Two steel jaws of a gripper need a housing that guides them, holds them down and keeps chips out. Measured from the centre of the 270 x 124 mm body face it sits on (x along the travel): each jaw block is 53.92 wide, 45.92 high and 109 long, with its long top edges bevelled 4.2 and the upright corners at its outer end rounded R5, reaching from x = 1.5 to 110.5 closed and 14 to 123 open; its 45 x 32 finger pad, bowed R25 at the inner end, moves between centres 61 and 73.5 and must stand 1 mm clear of the housing at z = 53. A wedge between them rises to z = 45.4 and steadies itself with tongues 17.92 wide and 66 across, pushing sideways with up to 10.4 kN; each jaw can press upward with 13 kN. M12 screws come at (0 and ±110, ±52), 8 mm pins at (±100, 36), M8 mounting screws at (±86, ±52), whose heads pass through to seats in the body, and grease must reach the open jaws at x = ±43.5, z = 36. Purge air comes up from the body through a 5 mm way at (-63, 47), sealed by a 7 x 2 O-ring. Yearly need: 300.

I mill the case from 7075-T6 plate and hard anodise it, because steel slides on its inner faces. One channel, 256 x 54 x 46, guides both jaws with 0.08 mm of play before coating. That leaves a roof 6 thick. Windows of 71 x 34 clear the pads by 6.75 mm at each end of travel, and leave ledges 10 wide along both sides to hold the jaws down.

The 13 kN bends those ledges at their root, so roof and walls meet in R4. The wedge's tongues run in upright ways 18 wide and 79 across. Their corner radii of 6.5 start where the tongues end, so the flat walls take the side force.

The M12 heads sit in seats 18 deep that open to the sides, where a cutter gets in easily. M5 ports in the back line up with the jaws' grease drillings.

CAD program (build123d, mm):

```python
"""Guide case."""

import math
from build123d import *

LENGTH = 270
WIDTH = 124
CASE_H = 52
CORNER_L, CORNER_ANGLE = 14, 30
SIDE_CHAMFER, END_CHAMFER = 8, 4
EDGE = 0.5  # broken edges and lead-ins
RIB_W, GROOVE_W, GROOVE_DEPTH = 26, 6, 12
GROOVE_X = (RIB_W + GROOVE_W) / 2
THREADS = {"M4": (4, 0.7, 3.3), "M5": (5, 0.8, 4.2), "M6": (6, 1, 5), "M8": (8, 1.25, 6.8), "M10": (10, 1.5, 8.5), "M12": (12, 1.75, 10.2), "G1/4": (13.16, 1.337, 11.8)}
THREAD_LEAD = 0.3
SCREW_Y = 52
CASE_SCREW_X, CASE_SCREW_HOLE = 110, 13
SEAT_W, SEAT_DEPTH = 21, 18
MOUNT_X, MOUNT_BORE = 86, 15  # M8 socket screws pass through from the jaw face, heads and all
CASE_PIN_D = 8
PIN_HOLE_DEPTH = 12
PIN_PRESS = 0.02
CASE_PINS = [(-100, 36), (100, 36)]
CASE_SCREWS = [(x, y) for y in (-SCREW_Y, SCREW_Y) for x in (-CASE_SCREW_X, 0, CASE_SCREW_X)]
MOUNTS = [(x, y) for y in (-SCREW_Y, SCREW_Y) for x in (-MOUNT_X, MOUNT_X)]
JAW_STROKE = 12.5
PORT_X = 63
PURGE_Z = 13
PURGE_THREAD = 7
AIR_D, CROSS_D, AIR_Y = 5, 4.2, 47
PURGE_WAY = (-PORT_X, AIR_Y)
PURGE_DEPTH = 38
RING_SEAT_D = 11
RING_SEAT_DEPTH = 1.5
ROOF = 6
GUIDE_L, GUIDE_W, GUIDE_R, GUIDE_H = 256, 54, 8.5, CASE_H - ROOF
ROOF_R, WAY_ROOF_R = 4, 1  # every grip tilts the jaws against the roof, so it meets the walls of guide and ways in a radius
PAD_X = 73.5
WINDOW_X, WINDOW_L, WINDOW_W, WINDOW_R = PAD_X - JAW_STROKE / 2, 71, 34, 4
BOW_R = 25  # the inner ends of pads and windows
GREASE_X = -30
GREASE_Z = 36
GREASE_PORTS = [(end * (PAD_X + GREASE_X), GREASE_Z) for end in (-1, 1)]
CASE_PORTS = {-1: [(-PORT_X, PURGE_Z)], 1: [(-PORT_X, PURGE_Z), *GREASE_PORTS]}  # M5, in the front and the back
WAY_W, WAY_L, WAY_R = 18, 79, 6.5
DOWN = (Align.CENTER, Align.CENTER, Align.MAX)
UP = (Align.CENTER, Align.CENTER, Align.MIN)


def below(z, points):
    """Places on a face that looks down."""
    return Locations(*[Location((x, y, z), (180, 0, 0)) for x, y in points])


def beside(side, points):
    """Places (x, z) on the front (-1) or the back (1)."""
    return Locations(*[Location((x, side * WIDTH / 2, z), (-90 * side, 0, 0)) for x, z in points])


def hole(d, depth, lead=EDGE):
    """A hole with its lead-in, at the current places."""
    Cylinder(d / 2, depth, align=DOWN, mode=Mode.SUBTRACT)
    if lead:
        Cone(d / 2, d / 2 + lead, lead, align=DOWN, mode=Mode.SUBTRACT)


def plan_corners():
    """The case's outline, which matches the body face."""
    x, y, cut = LENGTH / 2, WIDTH / 2, CORNER_L * math.tan(math.radians(CORNER_ANGLE))
    half = [(x - CORNER_L, -y), (x, cut - y), (x, y - cut), (x - CORNER_L, y)]
    return half + [(-u, -v) for u, v in half]


def bowed(length, width, radius):
    with BuildSketch() as shape:
        with Locations((BOW_R - length / 2, 0)):
            Circle(BOW_R)
            Rectangle(length, width, align=(Align.MIN, Align.CENTER))
        Rectangle(2 * length, width, mode=Mode.INTERSECT)
        with Locations((length / 2, 0)):
            Rectangle(length, 2 * width, align=(Align.MIN, Align.CENTER), mode=Mode.SUBTRACT)
        fillet(shape.vertices().filter_by(lambda corner: abs(corner.Y) > radius), radius)
    return shape.sketch


def rib_grooves():
    with BuildSketch() as grooves:
        with GridLocations(2 * GROOVE_X, WIDTH, 2, 2):
            SlotOverall(2 * GROOVE_DEPTH, GROOVE_W, rotation=90)
            RegularPolygon(GROOVE_W / 2 + EDGE, 4)
    return grooves.sketch


def channel(length, width, corner, roof):
    """A hollow of the case, open below and rounded where its walls meet the roof."""
    with BuildPart() as hollow:
        with BuildSketch():
            RectangleRounded(length, width, corner)
        extrude(amount=GUIDE_H)
        fillet(hollow.edges().group_by(Axis.Z)[-1], roof)
    return hollow.part


grooves, window = rib_grooves(), bowed(WINDOW_L, WINDOW_W, WINDOW_R)
guide, ways = channel(GUIDE_L, GUIDE_W, GUIDE_R, ROOF_R), channel(WAY_W, WAY_L, WAY_R, WAY_ROOF_R)
with BuildPart() as case:
    Box(LENGTH, WIDTH, CASE_H, align=UP)
    top = case.faces().sort_by(Axis.Z)[-1]
    chamfer(top.edges().filter_by(Axis.X), SIDE_CHAMFER)
    with BuildSketch(Plane.XZ):
        with Locations((-LENGTH / 2, CASE_H), (LENGTH / 2, CASE_H)):
            RegularPolygon(END_CHAMFER, 4)
    extrude(amount=WIDTH, both=True, mode=Mode.SUBTRACT)
    with BuildSketch():
        Polygon(*plan_corners(), align=None)
    extrude(amount=CASE_H, mode=Mode.INTERSECT)
    # jaw guide, and the ways for the wedge's tongues
    add(guide, mode=Mode.SUBTRACT)
    add(ways, mode=Mode.SUBTRACT)
    chamfer(case.edges().group_by(Axis.Z)[0], EDGE)
    extrude(grooves, amount=CASE_H, mode=Mode.SUBTRACT)
    # windows
    with BuildSketch():
        with PolarLocations(WINDOW_X, 2):
            add(window)
    extrude(amount=CASE_H, mode=Mode.SUBTRACT)
    # screw seats, open to the sides
    with BuildSketch(Plane.XY.offset(CASE_H)):
        with GridLocations(CASE_SCREW_X, WIDTH, 3, 2):
            SlotCenterToCenter(WIDTH - 2 * SCREW_Y, SEAT_W, rotation=90)
        with GridLocations(0, WIDTH, 1, 2):
            Rectangle(2 * GROOVE_X, 2 * GROOVE_DEPTH)
    extrude(amount=-SEAT_DEPTH, mode=Mode.SUBTRACT)
    with below(0, CASE_SCREWS):
        hole(CASE_SCREW_HOLE, CASE_H, 0)
    with below(0, MOUNTS):
        hole(MOUNT_BORE, CASE_H, 0)
    with below(0, CASE_PINS):
        hole(CASE_PIN_D - PIN_PRESS, PIN_HOLE_DEPTH)
    # purge and grease ports
    for side, ports in CASE_PORTS.items():
        with beside(side, ports):
            hole(THREADS["M5"][0], PURGE_THREAD, 2 * THREAD_LEAD)
            hole(CROSS_D, PURGE_DEPTH, 0)
    with below(0, [PURGE_WAY]):
        hole(RING_SEAT_D, RING_SEAT_DEPTH, 0)
        hole(AIR_D, PURGE_Z + AIR_D, 0)

result = case.part
```
